The robot's mast pulls its centre of mass to the right and forward. Ballast under the rear left corner of the chassis is to bring it back: four equal pieces, each of 0.9 kg or more, stacked. That makes 800 a year.

Datum: the floor point midway between the drive wheels; x runs backward, y to the right. The chassis's flat underside has M8 threads at (136, -190) and (268, -190). A castor leg, 60 mm square, stands at (186, -182), already fitted when the ballast goes on. Cables drop through the chassis at (172, -133) and (206, -132). Screw ends may show at (240, -172) and (125, -220). A wheel guard ends at x = 115.

The skirt's inner face is bowed: beside the ballast it runs from y = -252 at x = 118 to y = -245 at x = 238, rounds a 76 mm corner and goes on at x = 308 to 311. From x = 92 to 240 the back of a pocket in the skirt stands 5 mm further in, from 32 mm under the chassis downward. The stack may be 60 mm deep. Mopped floors splash it.

Steel plate is the cheapest weight for its size, and the corner is an odd shape, so I laser-cut it from 10 mm S235 and powder-coat it against the splashes. Four plates make 40 mm of the 60 allowed.

The plate fills the corner from x = 118 and y = -138 outward, and follows the skirt with about 7 mm of gap. Only the lowest plate reaches down to the pocket, and passes it with 2 mm. The far corner gives the most effect for each kilogram.

A slot 64 mm wide, open toward the robot's middle, straddles the castor leg with 2 mm a side. The plates slide on from the left with the leg in place, and the same slot leaves the cables their way.

That leaves about 12,600 mm², or 12,600 × 10 × 7.85e-6 = 0.99 kg. Two 9 mm holes take the M8 screws, which hold the whole stack. A third hole and a notch in the edge clear the screw ends.

The model, in build123d:

```python
"""Counterweight. A stack of these hangs under the chassis, round the castor leg opposite the mast, and brings the centre of mass between the wheels.

x and y are measured from the robot's datum; z = 0 is the plate's lower face."""

import math
from build123d import *

MID = Align.CENTER
MAX = Align.MAX
BELOW = (MID, MID, MAX)
CUT, KEEP = Mode.SUBTRACT, Mode.INTERSECT
AFT = (1, 0, 0)
RIGHT = (0, 1, 0)
UP = (0, 0, 1)
DOWN = (0, 0, -1)
BOTH = (-1, 1)
END_CROWN = 2200  # radius of the front and rear walls in plan
SPLIT_SIDE = (5000, 1.3)
SKIRT_ROWS = [(48, 296, 262, 248, 98, 68), (66, 304, 290, 255, 104, 74), (100, 306, 310, 258, 106, 78), (150, 306, 318, 259, 106, 79), (200, 304, 319, 259, 106, 79), (252, 300, 318, 258, 105, 79)]
SLOT_FLOOR_Z = 250  # upper ends of the posts whose screw ends may show under the chassis
CHASSIS_Z, CHASSIS_T = 200, 8
UNDER = CHASSIS_Z - CHASSIS_T
CASTORS = [(x, s * y) for x, y in ((-240, 172), (186, 182)) for s in BOTH]  # as far out as the skirt lets them swivel
CASTOR_PLATE = (60, 60, 6)
WEIGHT_T, WEIGHT_COUNT, WEIGHT_CORNER = 10, 4, (118, -138)
CLEAR = {3: 3.4, 4: 4.5, 5: 5.5, 6: 6.6, 8: 9}


def site(x, y, z, way=UP, across=None):
    """A place whose z axis points along way."""
    return Location(Plane((x, y, z), x_dir=across or (RIGHT if abs(way[0]) == 1 else AFT), z_dir=way))


def drill(sites, d, depth=12, lead=1):
    with Locations(*[at * Pos(0, 0, lead) for at in sites]):
        Cylinder(d / 2, depth + lead, align=BELOW, mode=CUT)


def outline(*corners):
    """A polygon; a third number rounds that corner."""
    area = sum(a[0] * b[1] - a[1] * b[0] for a, b in zip(corners, corners[1:] + corners[:1]))
    with BuildSketch() as shape:
        Polygon(*[c[:2] for c in (corners if area > 0 else corners[::-1])], align=None)
        for x, y, r in (c for c in corners if len(c) > 2):
            fillet(shape.vertices().sort_by_distance((x, y, 0))[0], r)
    return shape.sketch.face()


def rounded(w, h, r, at=(0, 0), grow=0):
    return outline(*[(at[0] + sx * (w / 2 + grow), at[1] + sy * (h / 2 + grow), max(r + grow, 1)) for sx, sy in ((-1, -1), (1, -1), (1, 1), (-1, 1))])


def along_z(shape, z0, z1, mode=Mode.ADD):
    extrude(Plane.XY.offset(z0) * shape, z1 - z0, dir=UP, mode=mode)


def plan(front, rear, half, r_front, r_rear, inset=0, side=SPLIT_SIDE):
    """The body in plan: four crowned walls and four round corners."""
    crown, draft = side

    def quarter(reach, r):
        a, b = Vector(reach - END_CROWN, 0), Vector(0, half) - Vector(0, crown).rotate(Axis.Z, -draft)
        ra, rb, d = END_CROWN - r, crown - r, (b - a).length
        along, u = (ra * ra - rb * rb + d * d) / (2 * d), (b - a) / d
        c = a + u * along + Vector(-u.Y, u.X) * math.sqrt(ra * ra - along * along)
        corner = [c + way.normalized() * (r - inset) for way in (c - a, Vector(1, 1), c - b)]
        return [*corner, b + ((corner[2] + Vector(0, half)) / 2 - b).normalized() * (crown - inset)]

    right = [*[(p.X, p.Y) for p in quarter(rear, r_rear)], (0, half - inset), *[(-p.X, p.Y) for p in quarter(front, r_front)[::-1]]]
    if not draft:
        right = right[:3] + right[4:5] + right[6:]
    ring = [*right, (inset - front, 0), *[(x, -y) for x, y in right[::-1]], (rear - inset, 0), right[0]]
    return Face(Wire([Edge.make_three_point_arc(*ring[k:k + 3]) for k in range(0, len(ring) - 1, 2)]))


WEIGHT_SCREWS = [site(x, y, UNDER - WEIGHT_COUNT * WEIGHT_T, DOWN) for x, y in ((136, -190), (268, -190))]
POSTS = [Pos(s * x, y, SLOT_FLOOR_Z) for s in BOTH for x, y in ((240, -172), (240, 172), (125, -220))]


def from_above(sites):
    return [Pos(at.position.X, at.position.Y, 0) for at in sites]


(x, y), (leg_x, leg_y), way = WEIGHT_CORNER, CASTORS[2], CASTOR_PLATE[0] + 4
with BuildPart() as plate:
    along_z(outline((x, -300), (x, y, 5), (350, y), (350, -300)), 0, WEIGHT_T)
    along_z(plan(*SKIRT_ROWS[3][1:], 10), 0, WEIGHT_T, KEEP)
    along_z(rounded(way, 2 * way, 5, (leg_x, leg_y + way / 2)), 0, WEIGHT_T, CUT)
    along_z(rounded(26, 12, 5, (x, POSTS[-1].position.Y)), 0, WEIGHT_T, CUT)
    drill(from_above(POSTS + WEIGHT_SCREWS), CLEAR[8], 0, WEIGHT_T)

result = plate.part
```
